Two beams join the front and rear hubs of a 70 kg spraying drone, with tank and battery between them. Datum: the beam's centre, y along it, z up.

- Hub plates lie on its top and bottom faces, 46 mm apart: M4 screws at y = ±246, ±268, ±290; 5 mm spring pins, 5.5 mm deep, at ±257, ±279.
- M4 screws from below: y = ±168, ±216 (legs) and 51, 77 (latch).
- M4 bolts across it, in 6 mm steel sleeves: z = ±13 at y = -74 and -141; z = -13 at y = -24.7 and 152.7.
- M3 canopy screws enter the outer side at y = ±238, z = -3.
- Two 8.5 mm leads, one above the other, run its whole length.
- Bending at peak thrust: 270 N m, upright.
- Room: 25 mm wide, y = ±320.
- One piece serves left and right.
- Wet with fertiliser; 1,000 a year.

The beam needs depth for bending, a clear inside for the leads, and thread in thin walls. An extrusion gives all three in one section, so only sawing, drilling and tapping remain. I take 6063-T6, which extrudes well in thin walls, and anodise it.

The section is 20 x 46 mm with 1.6 mm sides and 3 mm flanges. Without the ribs and less one screw hole it has about 2,900 mm³: 270 N m gives about 93 MPa. The void is at most 16.8 mm wide and 40 mm high. The beads narrow it to 13 mm, and the sleeves at z = ±13 leave 20 mm between them. The two leads, 8.5 mm wide and together 17 mm high, pass there with 3 mm of height to spare.

A rib inside each flange makes it 6 mm thick, which is 1.5 diameters of M4 thread and takes the pins' 5.5 mm. A bead thickens each side to 3.5 mm for the M3 screws. Those holes go through both sides, so the same beam fits left and right. The cross holes are 6.1 mm, for the sleeves that keep the bolts from crushing it. The length is 600 mm.

The model, in CadQuery:

```python
"""Side beam."""

import cadquery as cq

ARM_Z = 615
BEAM_W = 20
BEAM_H = 46
BEAM_L = 600
BEAM_WALL, BEAM_FLANGE, BEAM_RIB, BEAM_RIB_W, BEAM_BEAD = 1.6, 3, 6, 9, 3.5
PLATE_SCREWS = (246, 268, 290)
PLATE_PINS = (257, 279)
PIN_D = 5
BEAM_SLEEVE = 6  # it keeps a cross screw from crushing the beam
CROSS_Y = -74
CROSS_PORT = 13
LATCH_SCREW = 13
TAIL_SCREW_Y, CANOPY_SCREW_Z = 238, 612
LEG_Y = 192
SEAT_SCREW = 24
BELLY_Y = (-62, 190)
BELLY_MID = sum(BELLY_Y) / 2
BUFFER_AT = 88.7
PACK_Y = (-186, -96)
PACK_MID = sum(PACK_Y) / 2


def both(half):
    """A whole outline from its right half."""
    return [*half, *((-x, y) for x, y in reversed(half))]


def discs(d, places, plane="XY"):
    return cq.Workplane(plane).pushPoints(places).circle(d / 2)


SIDES = (1, -1)
BEAM_PIN_HOLES = [s * y for s in SIDES for y in PLATE_PINS]
CROSS_HOLES, GUIDE_HOLES = ([(y, s * CROSS_PORT) for s in SIDES] for y in (CROSS_Y, PACK_MID))
BUFFER_HOLES = [(BELLY_MID + s * BUFFER_AT, -CROSS_PORT) for s in SIDES]
BEAM_CROSS_HOLES = CROSS_HOLES + GUIDE_HOLES + BUFFER_HOLES
BEAM_TOP_HOLES = [s * y for s in SIDES for y in PLATE_SCREWS]
BEAM_FOOT_HOLES = BEAM_TOP_HOLES + [s * LEG_Y + t * SEAT_SCREW for s in SIDES for t in SIDES] + [BELLY_MID + s * LATCH_SCREW for s in SIDES]


def beam_void():
    w, h, rib = BEAM_W / 2 - BEAM_WALL, BEAM_H / 2 - BEAM_FLANGE, BEAM_H / 2 - BEAM_RIB
    z, bead = CANOPY_SCREW_Z - ARM_Z, BEAM_W / 2 - BEAM_BEAD
    return both([(BEAM_RIB_W / 2 - 0.5, rib), (BEAM_RIB_W / 2 + 1, h), (w, h), (w, z + 4.5), (bead, z + 2.5), (bead, z - 2.5), (w, z - 4.5), (w, -h), (BEAM_RIB_W / 2 + 1, -h), (BEAM_RIB_W / 2 - 0.5, -rib)])


void = (
    cq.Workplane("XZ")
    .workplane(offset=-BEAM_L / 2)
    .polyline(beam_void())
    .close()
    .extrude(BEAM_L)
    .edges("|Y")
    .fillet(0.8)
)

result = (
    cq.Workplane("XY")
    .box(BEAM_W, BEAM_L, BEAM_H)
    .edges("|Y")
    .fillet(1.5)
    .cut(void)
    .cut(discs(4, [(0, y) for y in BEAM_TOP_HOLES]).extrude(BEAM_H))
    .cut(discs(4, [(0, y) for y in BEAM_FOOT_HOLES]).extrude(-BEAM_H))
    .cut(discs(PIN_D, [(0, y) for y in BEAM_PIN_HOLES]).extrude(BEAM_H, both=True))
    .cut(discs(BEAM_SLEEVE + 0.1, BEAM_CROSS_HOLES, "YZ").extrude(BEAM_W, both=True))
    .cut(discs(3, [(s * TAIL_SCREW_Y, CANOPY_SCREW_Z - ARM_Z) for s in SIDES], "YZ").extrude(BEAM_W, both=True))  # in both walls: one beam serves either side
)
```
